The robot's arms hold a touchscreen, and each is a flat steel bracket, 4 mm thick and 44 wide: strong up and down, limp sideways. Design the stiffener for the upper arm, on the bracket's inner face. Zero is the elbow, where your centre line meets that of the forearm's stiffener at a right angle; that one has the same section as yours. The shoulder axis is 232 mm up, and a hub flange of 27 mm radius sits round it on the same face. A round cover with a bore of 59 mm at its narrowest, centred on the bracket's mid-plane, goes over everything, and leads run down beside you. Visitors will shove the screen sideways with about 100 N, shared by two arms. The arm is welded and plated as a whole. Eighty a year.

Sideways stiffness is the whole job. The bracket alone has 44 x 4³/12 = 235 mm⁴ in that direction. A box tube of 30 x 20 x 1.5 mm, with its 30 mm side on the bracket, adds about 8,400 mm⁴ by itself, some thirty-six times as much, and being closed it resists twist too. An open angle or a folded edge would give little against twist.

It fits the cover: its far corners lie about 27 mm from the centre, inside 29.5, and there is room for the leads beside it.

At the elbow it is sawn at 45 degrees, so the two tubes meet on a full mitre and the weld carries the load round the corner. The other end is square and stops 201 mm above the elbow, 4 mm short of the hub's flange. Plain S235 welds easily to the bracket.

CAD program (CadQuery, mm):

```python
"""Upper arm tube. Mitred at the elbow, where z = 0; x points to the inside of the bend."""

import cadquery as cq

UPPER_ARM = 232
ARM_TUBE, ARM_TUBES = (30, 20, 1.5, 3), {"Upper arm tube": UPPER_ARM - 31, "Forearm tube": 338}  # width, depth, wall and corner radius; lengths from the elbow
name = "Upper arm tube"

w, d, wall, r = ARM_TUBE
length = w + ARM_TUBES[name]

bore = (
    cq.Workplane("XY", origin=(0, 0, -w))
    .rect(w - 2 * wall, d - 2 * wall)
    .extrude(length)
    .edges("|Z")
    .fillet(r - wall)
)
mitre = (
    cq.Workplane("XZ")
    .polyline([(-2 * w, -2 * w), (2 * w, -2 * w), (2 * w, 2 * w)])
    .close()
    .extrude(d, both=True)
)
tube = (
    cq.Workplane("XY", origin=(0, 0, -w))
    .rect(w, d)
    .extrude(length)
    .edges("|Z")
    .fillet(r)
    .cut(bore)
    .cut(mitre)
)

result = tube
```
